- Function: the hub of the driven wheel in a welding turning roll. It joins the drum's two discs and turns on two bearings round a fixed axle.
- Datum: the wheel's mid-plane; front positive.
- Bearings: 6208, 40 × 80 × 18 mm, at −43 to −25 and +60 to +78 mm. Both outer rings must be held endways.
- Rear disc: bore 100.8 mm, from −50 to −42. Front disc: bore 100.2 mm from +42 to +46, opened to 104.8 mm from +30 to +42. Both are welded on.
- A gear with a 116 mm bore surrounds the hub from +46 to +89. A fixed plate stands at +91.
- A still spacer with a 71 mm collar lies between the bearings.
- Loads: 12.8 kN from the tyre at 0 and 10.4 kN from the gear teeth at +71.5; acting in line, they put 14.9 kN on the front bearing.
- 150 a year.

The front bearing sits under the gear teeth, so the hub has to run on through the gear. It is turned from S235 hollow bar, which welds well to the discs, and reaches from −50 to +85 mm. That leaves 6 mm to the fixed plate.

Outside, 104 mm steps down to 100 mm at −42 and +42, which gives each disc a shoulder to sit on. The 100 mm front end clears the gear's bore by 8 mm all round and leaves a 10 mm wall round the bearing.

The load turns relative to the outer rings, so their seats are tight: 79.98 mm, M7. They are fine-bored after welding, which would pull finished seats out of true. The 72 mm bore between them forms the inner shoulders and clears the spacer's collar. Grooves of 83.5 mm diameter and 2.65 mm width take a circlip outside each bearing.

The part in build123d (millimetres):

```python
"""Drive hub."""

from types import SimpleNamespace as Sizes
from build123d import *

WHEEL_WIDTH = 100
DISC_T = 8
HUB_D, HUB_SEAT, HUB_BORE = 104, 100, 72
WHEEL_BEARING = Sizes(bore=40, outside=80, width=18, land=52)  # 6208-2RS C3
BEARING_SEAT, BEARING_IN = 79.98, 25  # M7; the rear bearing's inner face lies this far from the wheel's middle, the front one's HUB_REACH further
BEARING_OUT = BEARING_IN + WHEEL_BEARING.width
CLIP_D = 83.5
CLIP_GROOVE = 2.65
HUB_REACH = 35  # the driven hub runs on into the gear, so that its front bearing lies under the teeth


def half_section(*points):
    """The section of a turned piece, from (radius, z) corners."""
    with BuildSketch(Plane.XZ) as section:
        with BuildLine():
            Polyline(*points, close=True)
        make_face()
    return section.sketch


DISC_IN = WHEEL_WIDTH / 2 - DISC_T  # the shoulders on which the discs sit


def mirrored(points):
    return [(r, -z) for r, z in reversed(points)]


def hub_end(reach):
    """Bearing seat, circlip groove and disc seat at one end of a hub that reaches so far beyond the rim."""
    seat, floor, clip, end = BEARING_SEAT / 2, BEARING_IN + reach, BEARING_OUT + reach, WHEEL_WIDTH / 2 + reach
    return [(HUB_BORE / 2, floor), (seat, floor), (seat, clip), (CLIP_D / 2, clip), (CLIP_D / 2, clip + CLIP_GROOVE), (seat, clip + CLIP_GROOVE),
            (seat, end - 1), (seat + 1, end), (HUB_SEAT / 2 - 0.5, end), (HUB_SEAT / 2, end - 0.5), (HUB_SEAT / 2, DISC_IN), (HUB_D / 2, DISC_IN)]


with BuildPart() as hub:
    revolve(half_section(*hub_end(HUB_REACH), *mirrored(hub_end(0))))

result = hub.part
```
